- Joins a floating bumper shell to a rubber mount. There are four in each machine, so 1,200 a year.
- The shell is 4 mm ABS, flat and upright where the block sits. No screw may show outside.
- Datum: the shell's inner face. The mount's axis is vertical, 30 mm in from it.
- The mount stands below the block. It is 20 mm across, with an M6 stud that reaches 15 mm up.
- Height available above the mount: 33 mm, up to the nut of a sonar on the shell.
- Load: a 500 N push on the bumper, shared by four, gives 125 N at the mount, along the shell's face.
- Splash water and detergent.

With no screw allowed through the shell, the block has to be bonded, and ABS bonds best to its own kind. A piece of 40 × 25 × 40 mm sawn from flat bar needs no tool; one hole is drilled and tapped in a jig.

It reaches 40 mm in from the shell, so the mount's full 20 mm face bears on it. The M6 thread is 17 mm deep for the 15 mm stud, long enough for a thread in plastic, and the drill stops about 4 mm short of the top.

The push acts 30 mm from the bond, which is 40 mm long and 25 mm high: 125 × 30 / (25 × 40² / 6) = 0.6 MPa at its ends. That is low for a solvent joint, but the bond is still to be tested.

The part in build123d (millimetres):

```python
"""Bumper block. Its origin is its centre; y points up, and z out to the shell, whose inner face lies at z = 20."""

import math
from build123d import *

BUMPER_BLOCK = (40, 25, 40)
BLOCK_REACH = 30
BUMPER_MOUNT = (40, 15)
Y = Vector(0, 1, 0)
Z = Vector(0, 0, 1)
TAP = "tap"
FINE = "fine"
PITCH = {3: 0.5, 4: 0.7, 5: 0.8, 6: 1, 8: 1.25, 12: 1.5, 16: 1.5, 20: 1.5, 22: 1.5, 24: 1.5, 30: 1.5}
FINE_PITCH = 1  # of the barrels of proximity sensors, IEC 60947-5-2


def tap_sizes(d, kind=TAP):
    """The pitch of a thread, and its drill."""
    pitch = FINE_PITCH if kind == FINE else PITCH[d]
    return pitch, round(d - pitch + 0.01, 1)


def tan(degrees):
    return math.tan(math.radians(degrees))


def at(origin, axis=Z, across=None):
    """A place whose z lies along axis, and whose x lies along across."""
    return Location(Plane(origin, x_dir=across, z_dir=axis))


def outline(corners, inset=0):
    """A face through corners (u, v) or (u, v, radius), with all its edges moved in by inset."""
    points = [Vector(c[0], c[1]) for c in corners]
    sense = math.copysign(1, sum(a.cross(b).Z for a, b in zip(points, points[1:] + points[:1])))
    edges, ends = [], []
    for k, point in enumerate(points):
        before, after = (point - points[k - 1]).normalized(), (points[(k + 1) % len(points)] - point).normalized()
        point += Z.cross(before + after) * (sense * inset / (1 + before.dot(after)))
        turn = math.atan2(before.cross(after).Z, before.dot(after))
        radius = corners[k][2] - math.copysign(1, turn) * sense * inset if corners[k][2:] and corners[k][2] else 0
        run = max(radius, 0) * math.tan(abs(turn) / 2)
        ends.append((point - before * run, point + after * run))
        if run:
            edges.append(Edge.make_tangent_arc(ends[-1][0], before, ends[-1][1]))
    edges += [Edge.make_line(a[1], b[0]) for a, b in zip(ends, ends[1:] + ends[:1]) if (a[1] - b[0]).length > 1e-6]
    face = Face(Wire(edges))
    return face if face.normal_at().Z > 0 else -face


def bores(holes):
    """Cutters for holes (mouth, diameter, depth) that go in against the mouth's z. TAP or FINE after the depth: threaded so far, over a deeper pilot."""
    cutters = []
    for mouth, d, depth, *kind in holes:
        section = [(0, 2), (d / 2, 2), (d / 2, -depth), (0, -depth)]
        if kind in ([TAP], [FINE]) and d <= 12:
            pitch, drill = tap_sizes(d, *kind)
            core, floor = drill / 2, -depth - 2.5 * pitch
            section[3:] = [(core, -depth), (core, floor), (0, floor - core * tan(31))]
        cutters.append(turned(section).moved(mouth))
    return cutters


def chamfered(corners):
    """The points of an outline whose corners (u, v, size) are chamfered."""
    points = []
    for k, (u, v, *size) in enumerate(corners):
        ways = [(Vector(*corners[j % len(corners)][:2]) - Vector(u, v)).normalized() for j in (k - 1, k + 1)]
        points += [(u + way.X * size[0], v + way.Y * size[0]) for way in ways] if size else [(u, v)]
    return points


def turned(section):
    """A body of revolution about z, from its half section (r, z) or (r, z, chamfer)."""
    return Solid.revolve(Plane.XZ * outline(chamfered(section)), 360, Axis.Z)


BLOCK_HOLES = [(at((0, -BUMPER_BLOCK[1] / 2, BUMPER_BLOCK[2] / 2 - BLOCK_REACH), -Y), 6, BUMPER_MOUNT[1] + 2, TAP)]

with BuildPart() as block:
    Box(*BUMPER_BLOCK)
    add(bores(BLOCK_HOLES), mode=Mode.SUBTRACT)

result = block.part
```
